- Covers a two-blade rotor's hub and keeps the blades on their posts, while they must still swing freely.
- Datum: rotor axis, z = 0 on the upper face of the hub plate below.
- Posts: two, 5.6 either side of the axis, 3.06 across at the top, rising to z 3.3. Each has a pilot for a 1.4 x 7 tapping screw from above, with a head 2.7 across.
- Blade eyes: 5.8 across and 2.8 high, one on each post.
- In the middle, a screw head reaches z 2.86.
- When the craft is folded, another arm passes above at z 8.8, and the ear that bears it stands 10.3 from the rotor axis.
- Speed up to 8,000 rpm, so it must run balanced.
- The owner takes it off to change a blade.
- 400,000 a year.

Balance comes free if the piece is round and its holes lie in pairs, so I make a disc. It is 19.6 mm across, which covers both blade eyes, and moulded in ABS.

The underside sits at z 3.0. That leaves the eyes 0.2 mm to swing in and clears the middle screw head. Two shallow sockets, 3.2 mm across and 0.3 deep, drop over the posts and find the disc's place before the screws go in. Each screw then pulls the disc down on its post's end, not on the blade, so however hard the owner tightens it the blade stays free.

Under each screw head 0.9 mm of plastic remains, in a counterbore of 3.0 mm. The top is slightly domed, well below the passing arm. The disc is 2.3 mm thick in the middle and bevelled underneath to a 0.6 mm rim. The mould parts on the rim.

The part in FreeCAD (millimetres):

```python
"""Hub disc. The brief's z = 0, the upper face of the hub plate, is z = 10.5 here."""

import FreeCAD as App
import Part
from FreeCAD import Vector

CLEAR_D = 1.6
SINK_D = 3.0
PIN_X, PIN_D, PIN_TOP = 5.6, 3.1, 13.8
HUB_D, HUB_Z, HUB_EDGE, HUB_TOP, HUB_SEAT_Z = 19.6, 13.5, 15, 15.8, 14.7  # the points of the blade screws stand out under the plate


def hole(d, z0, z1, places=((0, 0),)):
    """Round cored holes, d across; every hole in this piece is straight."""
    return [Part.makeCylinder(d / 2, z1 - z0, Vector(x, y, z0)) for x, y in places]


PINS = [(-PIN_X, 0), (PIN_X, 0)]

rim = Part.makeCone(HUB_D / 2 - 0.7, HUB_D / 2, 0.9, Vector(0, 0, HUB_Z))
body = Part.makeCylinder(HUB_D / 2, HUB_TOP + 1 - (HUB_Z + 0.9), Vector(0, 0, HUB_Z + 0.9))

# domed top, level at the axis and down to HUB_EDGE at the rim
rise = HUB_TOP - HUB_EDGE
dome_r = ((HUB_D / 2) ** 2 + rise ** 2) / (2 * rise)
dome = Part.makeSphere(dome_r, Vector(0, 0, HUB_TOP - dome_r))

disc = rim.fuse(body).common(dome)
for tool in (
    hole(SINK_D, HUB_SEAT_Z, HUB_TOP + 1, PINS)
    + hole(CLEAR_D, HUB_Z, HUB_TOP, PINS)
    + hole(PIN_D + 0.1, HUB_Z - 1, PIN_TOP, PINS)
):
    disc = disc.cut(tool)

result = disc
Part.show(result)
```
